- Job: anchor the right end of the strap that holds a 1.3 L water tank down on its foam pad.
- Datum: the floor of an upright groove in the tank's right flank, at the groove's middle; x right, y back, z up from the case's underside, in mm.
- The groove is 37.8 wide at its floor and 1.5 deep.
- Below: a boss with its top at z 12 and an M4 stud at x 8.5, y 9. Its nut is tightened from above with a socket, after the tank is in and before the strap goes on.
- Above: the strap, 36 wide, lies on the tank's top at z 166. Its M4 screw comes down at x 8.5, y -5.
- A sheet wall stands at x 37.5.
- Load: the foam pushes the tank up against the strap; shipping shakes it.
- The tank sweats and hoses nearby may drip.
- Quantity: 2,000 a year.

Laser cut from 1.2 mm galvanised steel DX51D and bent twice, the post is a C: an upright with foot and head both turned away from the tank, where a tool can reach them. Zinc stands the tank's sweat.

- **Upright:** 36 mm wide in a 37.8 mm groove, so it also keeps the tank from sliding forward or back. At 1.2 mm thick it lies 0.3 mm below the tank's flank.
- **Height:** 154 mm, from the boss at 12 to the tank's top at 166. The strap then lies flat across tank and head, and the post's height fixes how far the foam is squeezed.
- **Head:** only 20 mm wide. It ends 7 mm ahead of the stud's centre, so a socket up to 14 mm across passes straight down to the foot's nut.
- **Foot and head:** 15.5 mm long, which leaves 7 mm from each fixing to the free edge. The head carries a pressed-in M4 nut, so the strap's screw needs no second tool.

CAD program (build123d, mm):

```python
"""Strap post, drawn in its place in the case: x from the case's middle, y from its front, z from its underside.
The brief's datum lies at x -115.5, y 105, z 0."""

from build123d import *

WIDTH, DEPTH, HEIGHT = 430, 300, 176
T, BEND_R = 1.2, 1.2  # sheet and inside radius
SETBACK = 1.5 * T + BEND_R  # from an outside corner to the end of its relief
ROOF = HEIGHT - T
CLINCH_EDGE = 7
M4_WIDE = 5
CLINCH_D = {3: 4.2, 4: 5.4}
PANEL_X = -64
TANK_X = -164
TANK_SIDES = (-31, 50)
TANK_Z = (9, 166)
STRAP_Y = 105
STRAP_W = 36
STRAP_FOOT = 15.5
STRAP_GROOVE = 1.5
STRAP_EDGES = (STRAP_Y - STRAP_W / 2, STRAP_Y + STRAP_W / 2)
TRAY_TOP = 12
CORE_X = 92
DUCT_Y = 68
FAN_BOLTS = 71.5
FAN_PITCH = 90
FAN_Z = 44
BRACKET_X = (172, 210)
SPLASH_TOP = ROOF - T - BEND_R
RIGHT = (1, 0, 0)
BACK = (0, 1, 0)
FRONT = (0, -1, 0)
UP = (0, 0, 1)
DOWN = (0, 0, -1)
CUT = Mode.SUBTRACT


def seat(way, x, y, z):
    """A place whose z axis points the given way."""
    return Plane((x, y, z), x_dir=BACK if way[0] else RIGHT, z_dir=way).location


def grid(place, dx, dy, nx=2, ny=2):
    return [place * Pos((i - (nx - 1) / 2) * dx, (j - (ny - 1) / 2) * dy) for i in range(nx) for j in range(ny)]


def lifted(places, z):
    return [place * Pos(0, 0, z) for place in places]


def behind(places, deep):
    return [place * Rot(180, 0, 0) for place in lifted(places, -deep)]


def both_sides(*spots):
    return [seat((s, 0, 0), s * WIDTH / 2, y, z) for s in (1, -1) for y, z in spots]


FANS = grid(seat(FRONT, CORE_X, DUCT_Y - T, FAN_Z), FAN_PITCH, 0, ny=1)
STRAP_X = (TANK_X + TANK_SIDES[0] + STRAP_GROOVE, TANK_X + TANK_SIDES[1] - STRAP_GROOVE)  # inside of its legs
FOOT_SCREWS = [seat(FRONT, x, 0, 16) for x in (-190, 0, 190)]
HEAD_SCREWS = [seat(FRONT, PANEL_X, 0, SPLASH_TOP - CLINCH_EDGE), seat(FRONT, BRACKET_X[1] - CLINCH_EDGE, 0, 165)]
COVER_Y, COVER_Z = 35, (17, 166.5)
COVER_FRONT = both_sides(*[(COVER_Y, z) for z in COVER_Z])
COVER_BASE, COVER_REAR = (both_sides((DEPTH - COVER_Y, z)) for z in COVER_Z)
COVER_SHELF = [seat(RIGHT, WIDTH / 2, 162, 120.5)]
EAR_SCREWS = both_sides(*[(16, HEIGHT / 2 + z) for z in (-48, 0, 48)])
FAN_SCREWS, FAN_STUDS = ([p for at in FANS for p in grid(at * Pos(0, s * FAN_BOLTS / 2), FAN_BOLTS, 0, ny=1)] for s in (1, -1))
STRAP_STUDS = [Pos(STRAP_X[0] - 8.5, STRAP_Y), Pos(STRAP_X[1] + 8.5, STRAP_Y + 9)]
STRAP_SCREW = Pos(STRAP_X[1] + STRAP_FOOT - CLINCH_EDGE, STRAP_Y - 5, TANK_Z[1] + T)
CLINCH_NUTS = {"Base": behind(FOOT_SCREWS + COVER_BASE, 2 * T), "Front panel": behind(COVER_FRONT + EAR_SCREWS, 2 * T),
               "Rear panel": behind(COVER_REAR, 2 * T), "Shelf": behind(HEAD_SCREWS + COVER_SHELF, 2 * T),
               "Duct": behind(FAN_SCREWS, 2 * T), "Strap post": behind([STRAP_SCREW], 2 * T)}


def block(xs, ys, zs, mode=Mode.ADD):
    with Locations((min(xs), min(ys), min(zs))):
        Box(*(max(v) - min(v) for v in (xs, ys, zs)), align=Align.MIN, mode=mode)


def rod(d, z0, z1, at=(Pos(),), mode=Mode.ADD):
    with Locations(*lifted(at, (z0 + z1) / 2)):
        Cylinder(d / 2, z1 - z0, mode=mode)


def flange(start, end, back, rise, height, t=T):
    """A right-angle bend and its leg. start to end is the outside corner; the parent sheet lies toward back."""
    start, end, back, rise = (Vector(v) for v in (start, end, back, rise))
    with BuildSketch(Plane(start, x_dir=back, z_dir=back.cross(rise))) as section:
        root = 1.5 * t + BEND_R
        Polygon((0, 0), (root, 0), (root, t), (t, t), (t, height), (0, height), align=None)
        fillet(section.vertices().sort_by_distance((t, t))[0], BEND_R)
        fillet(section.vertices().sort_by_distance((0, 0))[0], BEND_R + t)
    extrude(section.sketch, (end - start).length, dir=(end - start).normalized())


def pierce(places, d):
    rod(d, -4, 4, places, CUT)


(y0, y1), x = STRAP_EDGES, STRAP_X[1]
with BuildPart() as post:
    block((x, x + T), STRAP_EDGES, (TRAY_TOP + SETBACK, TANK_Z[1] - SETBACK))
    for z, back, end in ((TRAY_TOP, UP, y1), (TANK_Z[1], DOWN, STRAP_SCREW.position.Y + CLINCH_EDGE)):
        flange((x, y0, z), (x, end, z), back, RIGHT, STRAP_FOOT)
    pierce(CLINCH_NUTS["Strap post"], CLINCH_D[4])
    pierce(lifted(STRAP_STUDS, TRAY_TOP), M4_WIDE)

result = post.part
```
